Inside the tapering nose of an unmanned aircraft's thin plastic fuselage, one cross frame must hold the shell's shape and carry the front end of an equipment tray; 40 are needed a year. Measured up from the shell's inside at the keel, the cavity's half-width is about 167 mm at a sharp chine 132 mm up and 154 mm at 170 mm, where a flat cabin rim 34 mm wide lies across the frame's top on each side; a joint strip 24 mm wide and 1 mm thick runs along the keel, and the shell narrows forward by about 0.4 mm a side per millimetre. The tray's support, 150 mm wide, rests at 79 mm and brings about 15 N in a hard landing, while the tray itself, 164 mm wide here, and its cables pass through above it.

The load is small, so shape and cost decide. I laser-cut the frame from 4 mm birch plywood and varnish it; a flat profile needs no tool at 40 a year.

It is an open-topped U. Below 79 mm it stays solid, and the straight top edge of that web carries the tray's support. Above, two arms about 27 mm wide follow the shell up to the cabin rim and leave the middle free for tray and cables.

Across 4 mm of thickness the shell narrows by about 1.7 mm a side. I therefore cut the outline to fit at the narrower, forward face, and a fillet of glue fills the wedge behind the edge. The chine corners have 4 mm radius reliefs, because a formed skin is never sharp inside. A notch 24.2 mm wide at the keel clears the joint strip.

CAD program (CadQuery, mm):

```python
"""Nose frame. The solid stands about x = 0, with x aft; z is the height above the ground, and the shell's inside at the keel lies at about z = 409."""

import math
import cadquery as cq

POD_WALL = 1.6
BOND, PLAY = 0.1, 0.2  # glue line; play of a bonded seat or slot
PLY = 4
THICK_PLY = 6
POD_ROWS = (
    (-1289, 541, 8, 11, 554, 8, 576, 0.6),
    (-1275, 522, 16, 30, 553, 18, 595, 0.75),
    (-1240, 488, 33, 64, 550, 38, 625, 0.85),
    (-1170, 443, 68, 120, 546, 69, 681, 0.88),
    (-1050, 399, 118, 180, 540, 106, 756, 0.88),
    (-860, 376, 165, 219, 534, 132, 822, 0.88),
    (-700, 376, 177, 227, 531, 138, 834, 0.88),
    (-450, 376, 172, 213, 530, 139, 813, 0.8),
    (-250, 376, 158, 195, 530, 143, 764, 0.6),
    (-97, 376, 148, 181, 530, 146, 721, 0.4),
    (110, 376, 137, 167, 530, 144, 672, 0.35),
    (300, 376, 126, 153, 530, 136, 649, 0.3),
    (480, 389, 114, 139, 530, 124, 642, 0.3),
    (640, 403, 103, 126, 530, 113, 636, 0.3),
)
BELLY_ROUND = 0.3
DRAFT = 1.1  # of the belly and the deck
SEAM_X = -195
SEAM_Z = 664
SEAM_RISE = 5.25
STRIP_W, STRIP_T = 24, 1
FRAME_X, FRAME_W = -1080, 30
TRAY_Z = 494


def cos(degrees):
    return math.cos(math.radians(degrees))


def tan(degrees):
    return math.tan(math.radians(degrees))


def pairwise(items):
    return list(zip(items, items[1:]))


def crossing(p, a, q, b):
    """Where the line from p along a meets the line from q along b, in XY."""
    return p + a * ((q - p).cross(b).z / a.cross(b).z)


def along(spans, steps=24):
    """Points on a chain of lines and conics."""
    out = []
    for span in spans:
        p, corner, q = span if len(span) == 3 else (span[0], (span[0] + span[1]) * 0.5, span[1])
        out += [p * (1 - t) ** 2 + corner * (2 * t * (1 - t)) + q * t**2 for t in (k / steps for k in range(steps))]
    return [*out, spans[-1][-1]]


def between(table, x):
    """y at x, from points (x, y) in rising order."""
    k = min(max(sum(p[0] <= x for p in table), 1), len(table) - 1)
    (x0, y0), (x1, y1) = table[k - 1], table[k]
    return y0 + (y1 - y0) * (x - x0) / (x1 - x0)


POD_STEPS = [math.hypot(b[0] - a[0], max(abs(v - u) for u, v in zip(a[1:7], b[1:7]))) for a, b in pairwise(POD_ROWS)]
POD_RUN = [sum(POD_STEPS[:k]) for k in range(len(POD_ROWS))]
POD_RATES = [[(v - u) / h for u, v in zip(a, b)] for (a, b), h in zip(pairwise(POD_ROWS), POD_STEPS)]
POD_SLOPES = [POD_RATES[0], *([2 * p * q / (p + q) if p * q > 0 else 0 for p, q in zip(a, b)] for a, b in pairwise(POD_RATES)), POD_RATES[-1]]


def pod_row(run):
    """The row so far along the pod's outline, on curves that never overshoot the given rows."""
    k = min(max(sum(r <= run for r in POD_RUN) - 1, 0), len(POD_STEPS) - 1)
    h = POD_STEPS[k]
    t = (run - POD_RUN[k]) / h
    return [(1 + 2 * t) * (1 - t) ** 2 * a + t * (1 - t) ** 2 * h * p + t * t * (3 - 2 * t) * b + t * t * (t - 1) * h * q for a, b, p, q in zip(POD_ROWS[k], POD_ROWS[k + 1], POD_SLOPES[k], POD_SLOPES[k + 1])]


POD_RUN_AT = [(pod_row(run)[0], run) for run in range(-5, int(POD_RUN[-1]) + 6)]


def pod_flats(x):
    """The four straight stretches of the starboard half of a section, as (y, z): belly, lower side, upper side, top."""
    _, belly, belly_y, chine_y, chine_z, top_y, top, shoulder = pod_row(between(POD_RUN_AT, x))
    chine, low, high = cq.Vector(chine_y, chine_z), cq.Vector(belly_y, belly), cq.Vector(top_y, top)
    low_flat = belly_y * math.exp(-BELLY_ROUND * (chine - low).Length / belly_y)
    top_flat = top_y * math.exp(-1.4 * shoulder * (chine - high).Length / top_y)
    keel = (cq.Vector(0, belly), cq.Vector(low_flat, belly + low_flat * tan(DRAFT)))
    crown = (cq.Vector(top_flat, top - top_flat * tan(DRAFT)), cq.Vector(0, top))
    return [keel, (low + (chine - low) * BELLY_ROUND, chine), (chine, high + (chine - high) * shoulder), crown]


def pod_spans(x, inset=0.0):
    """That half section, inset square to the skin, with conics round the belly and the shoulder."""
    flats = []
    for flat, later in zip(pod_flats(x), pod_flats(x + 0.5)):
        way = (flat[1] - flat[0]).normalized()
        inward = cq.Vector(-way.y, way.x)
        flats.append([p + inward * (inset * math.hypot(1, 2 * (q - p).dot(inward))) for p, q in zip(flat, later)])
    flats[0][0] = cq.Vector(0, flats[0][1].y - flats[0][1].x * tan(DRAFT))
    flats[3][1] = cq.Vector(0, flats[3][0].y + flats[3][0].x * tan(DRAFT))
    low, chine, high = (crossing(a[0], a[1] - a[0], b[0], b[1] - b[0]) for a, b in pairwise(flats))
    return [flats[0], (flats[0][1], low, flats[1][0]), (flats[1][0], chine), (chine, flats[2][1]), (flats[2][1], high, flats[3][0]), flats[3]]


def pod_width(x, z):
    return between([(p.y, p.x) for p in along(pod_spans(x)[1:-1])], z)


def seam_z(x):
    return SEAM_Z + (x - SEAM_X) * tan(SEAM_RISE)


def strip_z(x, depth=0.0):
    """Height of the seam strip's bonded face, or of what lies so deep behind it. Its edges are nearest to the drafted skin."""
    return pod_spans(x, POD_WALL + BOND + STRIP_W / 2 * tan(DRAFT) + depth)[0][0].y


x, thickness = FRAME_X, PLY
front = x - thickness / 2  # the pod is narrowest at this face

# In the steep nose the frame fits closer, and a fillet of glue fills the wedge behind its edge.
keel, belly, lower_side, upper_side, shoulder, crown = pod_spans(front, POD_WALL + BOND / 2)
chine = lower_side[1]
top = seam_z(front) - (PLY + 2 * BOND) / cos(SEAM_RISE)
corner = (between([(p.y, p.x) for p in along([shoulder], 500)], top), top)
side = [(pod_width(x, z) - FRAME_W, z) for z in (TRAY_Z - THICK_PLY, 532, top)]
slot_y, slot_z = (STRIP_W + PLAY) / 2, strip_z(front, STRIP_T + BOND)

# starboard half of the pod's section, with the slot for the seam strip at the keel
half = (
    cq.Workplane("YZ")
    .moveTo(0, slot_z)
    .lineTo(slot_y, slot_z)
    .lineTo(slot_y, keel[0].y + slot_y * tan(DRAFT))
    .lineTo(belly[0].x, belly[0].y)
    .bezier([(p.x, p.y) for p in belly[1:]], includeCurrent=True)
    .lineTo(chine.x, chine.y)
    .lineTo(shoulder[0].x, shoulder[0].y)
    .bezier([(p.x, p.y) for p in shoulder[1:]], includeCurrent=True)
    .lineTo(0, crown[1].y)
    .close()
    .extrude(thickness / 2, both=True)
)

# what is cut from the frame's middle, and all above the seam
opening = (
    cq.Workplane("YZ")
    .polyline([*side, (300, top), (300, 900), (-300, 900), (-300, top), *((-y, z) for y, z in side[::-1])])
    .close()
    .extrude(thickness, both=True)
)

# the sharp outer corners are relieved
reliefs = (
    cq.Workplane("YZ")
    .pushPoints([(chine.x, chine.y), corner])
    .circle(PLY)
    .extrude(thickness, both=True)
)

result = half.cut(opening).cut(reliefs).mirror("XZ", union=True)
```
